Above a car charging socket, under 20 mm from its mains terminals, this housing holds the drive that locks the plug: a 4 mm vertical pin, 18 mm behind the panel's face, moved 6 mm by a crank. From the socket's axis and the pin's, the motor (12 x 10 x 24 mm, 0.07 N m at most) lies 37.6 mm up with its front 20 mm to the rear; the crank carries a 23 mm thumbwheel, 2 mm thick and 13 mm to the rear, and must stop at both ends of its half turn; a 12.8 x 5.8 x 6.5 mm switch senses the pin. A lid on top, held by two 2.9 mm screws 11.5 mm to each side and 23.5 mm to the rear, keeps motor and switch down and guides the pin's upper end. The socket's flat top is 22 mm up, with two screw bosses 15 mm aside, 31 mm up and 14 mm behind the panel; a light board ends 7.6 mm behind the panel and a brace lies 72 mm up. Damp from the socket must stay out, at -25 to +40 °C; 3,000 a year.

Everything in the drive has to line up with one pin, so a single open tray locates motor and switch, and the parts drop in from above. It is 19 mm wide, 65.5 mm long and 22.8 mm high, with 1.8 mm walls. I mould it in glass-filled nylon, which holds its shape under the motor's torque, in V0 grade because mains terminals are so close.

Four notched ribs cradle the motor. Two upright ribs, 4.5 mm to each side of its axis, stop the crank. At 0.07 N m each takes 70 / 4.5 = 16 N, straight down its height.

The thumbwheel is wider than the tray, so slots in both sides let it through. Two holes and a rib place the switch.

The floor lies 0.2 mm above the socket. A recess 0.8 mm deep round the pin's hole takes a 1.5 mm sponge washer, squeezed to about 1 mm, which keeps damp out. Two ears, stiffened at the rim, seat on the socket's bosses, so pin and socket stay in line.

CAD program (CadQuery, mm):

```python
"""Lock housing."""

from math import copysign, radians, tan
import cadquery as cq

DRAFT = 0.6
CLEAR = {3: 3.4, 3.5: 3.9, 4: 4.5, 5: 5.5, 6: 6.6, 12: 14}  # clearance holes by thread
SOCKET_BOSS_Z = -14
RIB_T = 1.6
LOCK_DEPTH = 18
LOCK_PIN_D = 4
CRANK_Z, CRANK_Y, MOTOR_Y = 37.6, 7.5, 20
CRANK_T = 4.5
CRANK_HUB_END = 2.2
WHEEL_T = 2
WHEEL_PLAY = 0.4
WHEEL_Y = CRANK_Y + CRANK_T + WHEEL_T / 2
WHEEL_SLOT_Z = 28
PIN_SEAL, PIN_SEAL_SEAT = (9, 3.5, 1.5), 0.8  # a sponge washer keeps the well's damp out of the lock
VANE_T, STOP_RIB_Y, STOP_RIB_PITCH = 2, 15, 9  # the crank's vane lands on one of two ribs at each dead centre
TRAY_W, TRAY_FRONT, TRAY_BACK, TRAY_Z, TRAY_TOP, TRAY_WALL = 19, -9.5, 56, 22.2, 45, 1.8
TRAY_EARS, TRAY_EAR_X, TRAY_EAR_T = [(-15, 31), (15, 31)], 19.5, 2.5
TRAY_EAR_Y = -SOCKET_BOSS_Z - LOCK_DEPTH
LID_SCREWS = [(-11.5, 23.5), (11.5, 23.5)]
LEAD_SLOT_W = 4
LEAD_SLOT_DRAFT = 3
SWITCH_LEAD_Z = 25
MOTOR_LEAD_Z = 35.5
MOTOR_W = 12
MOTOR_H = 10
MOTOR_GEARS = 9
MOTOR_CAN = 15
LOCK_SWITCH = (12.8, 5.8, 6.5)
LOCK_SWITCH_Y = 5.4
LOCK_SWITCH_PEGS = 6.5


def pair(pitch, y=0):
    return [(-pitch / 2, y), (pitch / 2, y)]


def lean(length, draft=DRAFT):
    """How far a drafted wall of that length leans."""
    return abs(length) * tan(radians(draft))


def pegs(points, d, root, tip):
    """Drafted round pegs, for bosses and cored holes: d across at z = tip, wider at z = root."""
    peg = cq.Solid.makeCone(
        d / 2 + lean(tip - root), d / 2, abs(tip - root),
        cq.Vector(0, 0, root), cq.Vector(0, 0, copysign(1, tip - root)),
    )
    return cq.Workplane("XY").pushPoints(points).eachpoint(lambda loc: peg.moved(loc))


def rib(start, end, t, root, tip, draft=DRAFT):
    """A drafted rib between two points: t thick at z = tip, thicker at z = root."""
    line = cq.Vector(*end) - cq.Vector(*start)
    middle = cq.Vector(*start, root) + line * 0.5
    slope = 2 * lean(tip - root, draft)
    return (
        cq.Workplane(cq.Plane(origin=middle, xDir=line, normal=(0, 0, 1)))
        .rect(line.Length, t + slope)
        .workplane(offset=tip - root)
        .rect(line.Length - slope, t)
        .loft(ruled=True)
    )


def discs(points, d):
    """Round holes, to be extruded."""
    return cq.Workplane("XY").pushPoints(points).circle(d / 2)


def tray_outline(inset, z):
    outline = (
        cq.Workplane("XY", origin=(0, (TRAY_FRONT + TRAY_BACK) / 2, z))
        .rect(TRAY_W - 2 * inset, TRAY_BACK - TRAY_FRONT - 2 * inset)
        .val()
    )
    return outline.fillet2D(3 - inset, outline.Vertices())


def housing_slots():
    """Where the thumbwheel and the leads of switch and motor leave the housing."""
    return [rib(*pair(TRAY_W + 4, WHEEL_Y), WHEEL_T + 2 * WHEEL_PLAY, TRAY_TOP, WHEEL_SLOT_Z, LEAD_SLOT_DRAFT),
            rib((TRAY_W / 2 - TRAY_WALL - 1.5, LOCK_SWITCH_Y), (TRAY_W / 2 + 2, LOCK_SWITCH_Y), LEAD_SLOT_W, TRAY_TOP, SWITCH_LEAD_Z, LEAD_SLOT_DRAFT),
            rib((0, TRAY_BACK - TRAY_WALL - 1), (0, TRAY_BACK + 1.5), MOTOR_W - 1, TRAY_TOP, MOTOR_LEAD_Z, LEAD_SLOT_DRAFT)]


floor, flare = TRAY_Z + TRAY_WALL, lean(TRAY_TOP - TRAY_Z)
motor_back, bed, cradle = MOTOR_Y + MOTOR_GEARS + MOTOR_CAN, CRANK_Z - MOTOR_H / 2, CRANK_Z + 3
stop = CRANK_Z - VANE_T / 2 - lean(MOTOR_Y - STOP_RIB_Y - CRANK_HUB_END)

tray = cq.Workplane(obj=cq.Solid.makeLoft([tray_outline(0, TRAY_Z), tray_outline(-flare, TRAY_TOP)], True))
for x, z in TRAY_EARS:  # an ear on each side, stiffened by a gusset at the rim
    side = copysign(1, x)
    ear = (  # its seat is flat; a slide forms it with the hole
        cq.Workplane("YZ")
        .polyline([
            (TRAY_EAR_Y, z - 4.5),
            (TRAY_EAR_Y + TRAY_EAR_T - lean(7.8), z - 4.5),
            (TRAY_EAR_Y + TRAY_EAR_T + lean(TRAY_TOP - z - 3.3), TRAY_TOP),
            (TRAY_EAR_Y, TRAY_TOP),
        ])
        .close()
        .extrude(side * TRAY_EAR_X)
    )
    gusset = (
        cq.Workplane("XY", origin=(0, 0, TRAY_TOP))
        .polyline([
            (0, TRAY_EAR_Y),
            (side * TRAY_EAR_X, TRAY_EAR_Y),
            (side * TRAY_EAR_X, TRAY_EAR_Y + 3),
            (0, TRAY_EAR_Y + 8),
        ])
        .close()
        .extrude(-TRAY_WALL)
    )
    tray = tray.union(ear).union(gusset)
tray = tray.union(pegs(LID_SCREWS, 6, TRAY_TOP, TRAY_TOP - 9))
cavity = cq.Solid.makeLoft([tray_outline(TRAY_WALL, floor), tray_outline(TRAY_WALL - flare, TRAY_TOP)], True)
tray = tray.cut(cq.Workplane(obj=cavity))
tray = tray.cut(pegs(LID_SCREWS, 2.3, TRAY_TOP, TRAY_TOP - 9))
for x, y in pair(STOP_RIB_PITCH, STOP_RIB_Y):
    tray = tray.union(rib((x, y), (x, MOTOR_Y - 0.8), RIB_T, floor, stop))

# Four notched ribs cradle the motor: (middle, width and floor of the notch)
for y, wide, low in ((MOTOR_Y - 0.8, 4.2, CRANK_Z - 2.1), (MOTOR_Y + MOTOR_GEARS - 0.5, MOTOR_W, bed), (motor_back - 4, MOTOR_W, bed), (motor_back + 0.8, 10, CRANK_Z - 3)):
    notch = (
        cq.Workplane("XZ", origin=(0, y, 0))
        .polyline([(-wide / 2, low), (wide / 2, low), (wide / 2 + flare, TRAY_TOP), (-wide / 2 - flare, TRAY_TOP)])
        .close()
        .extrude(2, both=True)
    )
    tray = tray.union(
        cq.Workplane("XY", origin=(0, y, floor))
        .rect(TRAY_W - TRAY_WALL, 1.8)
        .extrude(cradle - floor, taper=DRAFT)
        .cut(notch)
    )

for slot in housing_slots():
    tray = tray.cut(slot)
tray = tray.cut(
    cq.Workplane("XZ", origin=(0, TRAY_EAR_Y, 0))
    .pushPoints(TRAY_EARS)
    .circle(CLEAR[3.5] / 2)
    .extrude(3 * TRAY_EAR_T / 2, both=True)
)
tray = tray.union(  # a rib backs the switch
    cq.Workplane("XY", origin=(0, LOCK_SWITCH_Y + LOCK_SWITCH[1] / 2 + 0.9, floor))
    .rect(TRAY_W - TRAY_WALL, 1.8)
    .extrude(LOCK_SWITCH[2] - 1, taper=DRAFT)
)
tray = tray.cut(discs(pair(LOCK_SWITCH_PEGS, LOCK_SWITCH_Y), 2.2).extrude(floor))
tray = tray.cut(discs([(0, 0)], LOCK_PIN_D + 0.8).extrude(floor))
tray = tray.cut(pegs([(0, 0)], PIN_SEAL[0] + 0.2, TRAY_Z, TRAY_Z + PIN_SEAL_SEAT))

result = tray
```
